- Front wall of a welded, watertight rover tub. It carries the roll pivot that joins the tub to the front body.
- Datum: the pivot's axis on the wall's outer face; x across, y up.
- Pivot flange: 154 mm across, with a 111.9 mm spigot 6 mm long and eight M8 on a 136 mm circle, the first 22.5° from horizontal.
- A stop block bolts on 180 mm below the axis, with two M8 at y = −165 and −195.
- Side plates: inside faces at x = ±232, 12 mm thick, notched 40.2 mm long about y = −145 and 5.
- Tub floor at y = −214, gasket plane at y = 78. Two M5 lid screws enter from above at x = ±76.5, 6 mm behind the outer face.
- Loads: 850 N m pitching moment at the pivot; 2.2 kN sideways on the stop block.
- Wet and muddy. One per rover, three a year.

The pivot's flange needs a flat, square seat, and welding the wall into the tub will pull it out of true. So the blank is laser-cut from 12 mm 5052 with an undersized bore, welded in, and only then faced 1 mm deep over 158 mm and bored to 112 mm.

The 850 N m moment puts at most 4 × 850 / (8 × 0.136) = 3.1 kN on one of the eight M8 bolts, which their preload covers. All M8 holes are 9 mm clearance holes.

The 12 mm thickness also lets the top edge take the M5 lid screws: the blind threads are 12 mm deep with 3.5 mm of metal on each side. Two tabs at each side, 40 mm long, fit the side plates' notches and hold the wall in place for welding.

The part in CadQuery (millimetres):

```python
"""Rear bulkhead."""

import math
import cadquery as cq

CLEAR = {3: 3.4, 4: 4.5, 5: 5.5, 6: 6.6, 8: 9, 10: 11}
PITCH = {3: 0.5, 4: 0.7, 5: 0.8, 6: 1, 8: 1.25, 10: 1.5}


def pm(size, middle=0):
    return (middle - size, middle + size)


def polar(radius, angle):
    return (radius * math.cos(math.radians(angle)), radius * math.sin(math.radians(angle)))


def circle(diameter, count, start=0):
    return [polar(diameter / 2, start + 360 * k / count) for k in range(count)]


TYRE_R = 295
PIVOT_Z = 410
TUB_X = 244
TUB_FLOOR = -105
TUB_TOP = 195
SIDE_T = 12
PAN_T = 6
BULKHEAD_T = 12
TUB_INSIDE = TUB_X - SIDE_T
LIMITER = (5.3, 8, 2)
FLOOR_Z = TUB_FLOOR + PAN_T
RIM_Z = TUB_TOP - LIMITER[2]
WALL_TABS = (-30, 120)
TAB_L = 40
FACING = 1
PIVOT_FACING = 158
PIVOT_H = PIVOT_Z - TYRE_R
LID_XS = pm(76.5)
EDGE_DEPTH = 12
PIVOT_SEAT = 112
PIVOT_BOLTS = circle(136, 8, 22.5)
STOP_R = 180
STOP_PITCH = 30


def tap_drill(size, depth):
    """The drill under a blind thread: its diameter, and how deep it goes, three pitches further."""
    return size - PITCH[size], depth + 3 * PITCH[size]


def blind_threads(body, plane, points, size, depth):
    for d, deep in ((size, depth), tap_drill(size, depth)):
        body = body.copyWorkplane(plane).pushPoints(points).circle(d / 2).cutBlind(deep)
    return body


STOP_BOLTS = [(0, y) for y in pm(STOP_PITCH / 2, -STOP_R)]
BULKHEAD_TOP = cq.Workplane("XZ", origin=(0, RIM_Z - PIVOT_H, 0))
BULKHEAD_TOP_HOLES = [(x, BULKHEAD_T / 2) for x in LID_XS]

wall = (
    cq.Workplane("XY")
    .center(0, (FLOOR_Z + RIM_Z) / 2 - PIVOT_H)
    .rect(2 * TUB_INSIDE, RIM_Z - FLOOR_Z)
    .extrude(BULKHEAD_T)
    .copyWorkplane(cq.Workplane("XY"))
    .pushPoints([(0, z - PIVOT_H) for z in WALL_TABS])
    .rect(2 * TUB_X, TAB_L)
    .extrude(BULKHEAD_T)
    .pushPoints([(0, 0)])
    .circle(PIVOT_FACING / 2)
    .cutBlind(FACING)
)
wall = blind_threads(wall, BULKHEAD_TOP, BULKHEAD_TOP_HOLES, 5, EDGE_DEPTH)
wall = (
    wall.copyWorkplane(cq.Workplane("XY", origin=(0, 0, BULKHEAD_T)))
    .pushPoints([(0, 0)])
    .hole(PIVOT_SEAT)
    .pushPoints(PIVOT_BOLTS + STOP_BOLTS)
    .hole(CLEAR[8])
)

result = wall
```
